- Purpose: stop a cushion-adjusting needle from being wound out of an air cylinder's cap while it is under pressure.
- All depths are from the cap's side face. The hole has an M10 x 0.5 thread down to 4.35 mm, then 9.5 mm diameter to a floor at 5.1 mm. A 7.6 mm bore for the needle goes on from there.
- The needle has a slotted head, 6 mm across and 2.3 mm high, on a collar of 7.52 mm. The collar's shoulder must come to a stop at 4.3 mm depth. A screwdriver must reach the slot at every setting.
- Nothing may stand above the side face.
- Load: 0.5 N m on the needle's M5 thread pushes outward with about 500 N; trapped air at 16 bar adds 73 N.
- It must come out for service. Splashes occur.
- Needed: 20,000 a year, two per cylinder.

A screwed ring can be removed, and the hole offers a thread for it. I turn it from stainless 303, which machines well and stands splashes.

It is 3.9 mm long and bears on the floor at 5.1 mm, so its face lies 1.2 mm below the cap's. Seating on the floor, not on the thread, fixes where the needle stops. A 7.7 mm recess, 0.8 mm deep, puts that stop at 4.3 mm.

The bore is 6.2 mm: the needle's head passes and the collar doesn't. The collar bears on a ring of 14 mm², so 573 N gives about 40 MPa.

The thread is 2.4 mm long, and a plain 9.3 mm nose clears the untapped end of the hole. Six notches, 1 mm deep, are milled into the rim for a pronged key. They leave the bore whole for the screwdriver, and 1.4 mm of thread uncut below them.

A needle wound out against the ring drags it round the way that unscrews it, with at most the screwdriver's 0.5 N m. So the ring is tightened to 1.5 N m, with threadlocker of medium strength on its thread. The key still undoes it for service; fresh threadlocker goes on when it is put back.

CAD program (FreeCAD, mm):

```python
"""Needle retainer. A toothed ring that is screwed in over the needle's collar; z = 0 is its outer face."""

import math

import FreeCAD as App
import Part
from FreeCAD import Vector

SMALL_BREAK = 0.2
RETAINER_THREAD = 10
RETAINER_SEAT_DEPTH = 5.1
RETAINER_FACE, RETAINER_BORE = 1.2, 6.2  # its face lies so deep under the cap's side face
KEY_NOTCHES, KEY_NOTCH_D, KEY_NOTCH_ROOT_D = 6, 4, 8.4  # between the teeth on its rim
KEY_NOTCH_DEPTH = 1  # a pronged key screws it in at 1.5 N m
RETAINER_NOSE_D, RETAINER_NOSE = 9.3, 1.5  # it bears on the floor of its seat
RETAINER_RECESS_D, RETAINER_RECESS = 7.7, 0.8  # the needle's collar stops in it
RETAINER_LENGTH = RETAINER_SEAT_DEPTH - RETAINER_FACE


def section(outline):
    """The half section of a round piece, to be revolved about Z."""
    points = [Vector(r, 0, z) for r, z in outline]
    return Part.Face(Part.makePolygon(points + points[:1]))


RETAINER_THREAD_END = RETAINER_LENGTH - RETAINER_NOSE
RETAINER_OUTLINE = [(RETAINER_NOSE_D / 2 - SMALL_BREAK, RETAINER_LENGTH), (RETAINER_NOSE_D / 2, RETAINER_LENGTH - SMALL_BREAK),
                    (RETAINER_NOSE_D / 2, RETAINER_THREAD_END + (RETAINER_THREAD - RETAINER_NOSE_D) / 2), (RETAINER_THREAD / 2, RETAINER_THREAD_END), (RETAINER_THREAD / 2, 0)]
KEY_NOTCH_RADIUS = (KEY_NOTCH_ROOT_D + KEY_NOTCH_D) / 2

stop = RETAINER_LENGTH - RETAINER_RECESS
retainer = section([(RETAINER_BORE / 2, stop), (RETAINER_RECESS_D / 2, stop), (RETAINER_RECESS_D / 2, RETAINER_LENGTH), *RETAINER_OUTLINE, (RETAINER_BORE / 2, 0)])
retainer = retainer.revolve(Vector(0, 0, 0), Vector(0, 0, 1), 360)

notches = []
for i in range(KEY_NOTCHES):
    angle = 2 * math.pi * i / KEY_NOTCHES
    center = Vector(KEY_NOTCH_RADIUS * math.cos(angle), KEY_NOTCH_RADIUS * math.sin(angle), 0)
    notches.append(Part.makeCylinder(KEY_NOTCH_D / 2, KEY_NOTCH_DEPTH, center))
retainer = retainer.cut(notches).removeSplitter()

result = retainer
Part.show(result)
```
